Forty right-hand wings a year need a frame inside the lower skin, round an opening that a cover closes, 0.25 mm proud of the skin; the cover carries the elevon's servo, whose pushrod pulls with up to 118 N. From the point where the pushrod meets the hinge line, with a outward along the hinge and v forward, the opening spans a = -22 to 55 and v = 18 to 82 mm with 8 mm corners, the rear spar's front face is at v = 6, and the pushrod sweeps a = -6 to 8.5 on its way aft. Two M3 screws hold the cover at a = -15 and 48, v = 50, each in a 10 mm boss that reaches 4 mm above the skin's inner face; the wing is about 20 mm deep inside, and the range is -20 to +55 °C.

The skin is thin and curved, so it needs a stiff edge that follows it exactly. I print the frame in PA12 powder, which gives the curved glue face and the screw bosses in one piece.

The flange is 3 mm thick. It reaches 6 mm beyond the opening as a glue land and 3 mm inside it as a lip behind the cover's edge. The cover seats in the two bosses and clears the lip by 0.15 mm, so the lip only stops it from tipping. At the rear it ends at v = 12, clear of the spar by 6 mm.

Two 15 mm bosses take melted-in M3 inserts. Each has a 10.8 mm socket for the cover's boss, so the screw clamps boss to frame and doesn't bend the cover's skin. They rise 11 mm above the skin, well inside the 20 mm available.

The rear rail is cut away from a = -6 to 8.5 for the pushrod. That leaves the frame open there, so its other three sides and the skin bonded to them have to hold the ends in line.

CAD program (CadQuery, mm):

```python
"""Right servo frame, where it lies in the aircraft.

x runs to the right from the centreline, y forward from the nose, and z up from the chord plane.
The brief's a and v start at HINGE_PLAN's origin, x = 1231, y = -565.
"""

import math
import cadquery as cq

UP = cq.Vector(0, 0, 1)
TOP, BELLY = 1, -1
ROWS = [(0, 3, -747, 56, 66), (160, -10, -727, 52, 59), (316, -47, -668, 42, 42), (440, -87, -611, 34, 31), (560, -131, -556, 28, 23),
        (680, -179, -522, 23, 17.5), (780, -221, -514, 20, 14.5), (900, -272, -528, 17.5, 12), (1030, -328, -557, 16, 10.7),
        (1170, -388, -602, 15, 10), (1750, -638, -830, 13.5, 9)]
HALF_SPAN, ROOT = ROWS[-1][0], ROWS[2][0]
REFLEX = 0.05  # the mean line dips behind mid-chord and rises again
WASHOUT = 7  # drop of the tip's leading edge, 2 degrees
SKIN = 1.4
SEAM = 0.12  # glue line between upper and lower skin
GLUE = 0.15  # glue line between a skin and what is bonded to it
ELEVON_X = (1172, 1668)
ELEVON_CHORD = 61
KNUCKLE = 3
ROD_X = 1231
ROD_SLOT = (-6, 8.5)
COVER_A, COVER_V, COVER_SCREWS = (-22, 55), (18, 82), [(-15, 50), (48, 50)]
HATCH_R = 8
LIP = 3
FLANGE = 6
FRAME_T = 3
SEAT_RISE = 4


def slopes(column):
    """Slopes of a cubic spline through one column of ROWS: level at the centreline, and straight along the outer panel."""
    x, v = [r[0] for r in ROWS], [r[column] for r in ROWS]
    steps = [b - a for a, b in zip(x, x[1:])]
    rates = [(b - a) / h for a, b, h in zip(v, v[1:], steps)]
    out = [0, *rates[1:], rates[-1]]
    for _ in range(40):
        for k in range(1, len(ROWS) - 2):
            share = steps[k] / (steps[k - 1] + steps[k])
            out[k] = (share * (3 * rates[k - 1] - out[k - 1]) + (1 - share) * (3 * rates[k] - out[k + 1])) / 2
    return out


SLOPES = {c: slopes(c) for c in range(1, 5)}


def row(x):
    """Leading edge, trailing edge, height and depth at x."""
    k = max(i for i, r in enumerate(ROWS[:-1]) if r[0] <= abs(x))
    a, b = ROWS[k], ROWS[k + 1]
    h = b[0] - a[0]
    t = (abs(x) - a[0]) / h
    return [(1 + 2 * t) * (1 - t) ** 2 * a[c] + t * (1 - t) ** 2 * h * SLOPES[c][k] + t * t * (3 - 2 * t) * b[c] + t * t * (t - 1) * h * SLOPES[c][k + 1] for c in range(1, 5)]


def aerofoil(x, w, side):
    """y and z of the skin's inner face at x; w is the root of the share of the chord."""
    front, back, height, depth = row(x)
    chord, u = front - SKIN - back, w * w
    full = 2.969 * w - 1.26 * u - 3.516 * u ** 2 + 2.843 * u ** 3 - 1.036 * u ** 4
    drop = WASHOUT * (max(abs(x) - ROOT, 0) / (HALF_SPAN - ROOT)) * (1 - u)
    return back + chord * (1 - u), side * (((height if side == TOP else depth) - SKIN) * full + SEAM / 2) - REFLEX * chord * u * u * (1 - u) - drop


def level(x, y, side, out=0):
    """Height at x, y of the surface that lies so far outside the skin's inner face."""
    front, back = row(x)[:2]
    w = math.sqrt(max(front - SKIN - y, 1e-4) / (front - SKIN - back))
    a, b = aerofoil(x, w - 1e-5, side), aerofoil(x, w + 1e-5, side)
    return aerofoil(x, w, side)[1] + side * out * math.hypot(1, (b[1] - a[1]) / (b[0] - a[0]))


def spread(a, b, count):
    return [a + (b - a) * k / count for k in range(count + 1)]


def between(a, b):
    """Two curves with their ends joined."""
    return cq.Wire.assembleEdges([
        a,
        cq.Edge.makeLine(a.endPoint(), b.endPoint()),
        b,
        cq.Edge.makeLine(b.startPoint(), a.startPoint()),
    ])


def layer(box, side, inner):
    """Over the box (left, right, rear, front): all beyond a surface along the skin."""
    def curve(x, shift=0):
        points = [cq.Vector(x, y, level(x, y, side, inner) + shift) for y in spread(box[2], box[3], 10)]
        return cq.Edge.makeSpline(points, parameters=list(range(11)))
    return cq.Solid.makeLoft([between(curve(x), curve(x, 60 * side)) for x in spread(box[0], box[1], 6)])


def around(x, y, across, along):
    return (x - across, x + across, y - along, y + along)


def grown(box, by):
    return (box[0] - by, box[1] + by, box[2] - by, box[3] + by)


def hinge_point(x):
    y = row(x)[1] + ELEVON_CHORD
    return cq.Vector(x, y, level(x, y, TOP, -GLUE - KNUCKLE / 2))


HINGE_WAY = (hinge_point(ELEVON_X[1]) - hinge_point(ELEVON_X[0])).normalized()
HINGE = cq.Plane(
    hinge_point(ELEVON_X[0]) + HINGE_WAY * ((ROD_X - ELEVON_X[0]) / HINGE_WAY.x),
    HINGE_WAY,
    HINGE_WAY.cross(UP.cross(HINGE_WAY)),
)
HINGE_PLAN = cq.Plane((HINGE.origin.x, HINGE.origin.y, 0), (HINGE_WAY.x, HINGE_WAY.y, 0), (0, 0, 1))


def on_hinge(a, v, h=0):
    return HINGE.toWorldCoords((a, v, h))


def column(box, radius=0):
    """An upright prism through the whole depth of the aircraft, with round corners."""
    left, right, rear, front = box
    prism = (
        cq.Workplane(HINGE_PLAN)
        .workplane(offset=-90)
        .moveTo((left + right) / 2, (rear + front) / 2)
        .rect(right - left, front - rear)
        .extrude(180)
    )
    return prism.edges("|Z").fillet(radius) if radius else prism


def cover_screws():
    points = [HINGE_PLAN.toWorldCoords((a, v, 0)) for a, v in COVER_SCREWS]
    return [(p.x, p.y, round(level(p.x, p.y, BELLY) + SEAT_RISE, 1)) for p in points]


COVER = (*COVER_A, *COVER_V)
COVER_FIELD = around(on_hinge(17, 50).x, on_hinge(17, 50).y, 60, 56)


def hatch_frame(bay, screws, box):
    """A flange bonded inside the skin, with a lip for the hatch and a boss for each insert."""
    frame = (
        column(grown(bay, FLANGE), HATCH_R + FLANGE)
        .cut(column(grown(bay, -LIP), HATCH_R - LIP))
        .intersect(layer(box, BELLY, -GLUE - FRAME_T))
    )
    for x, y, z in screws:
        frame = frame.union(cq.Workplane("XY", origin=(x, y, z + 7)).circle(15 / 2).extrude(-20))
    frame = frame.cut(layer(box, BELLY, -GLUE))
    for p in screws:
        frame = frame.cut(cq.Workplane("XY", origin=p).circle(10.8 / 2).extrude(-20))
        frame = frame.cut(cq.Workplane("XY", origin=p).circle(4 / 2).extrude(7))
    return frame


def make_servo_frame():
    return hatch_frame(COVER, cover_screws(), COVER_FIELD).cut(column((*ROD_SLOT, 0, 30)))


result = make_servo_frame()
```
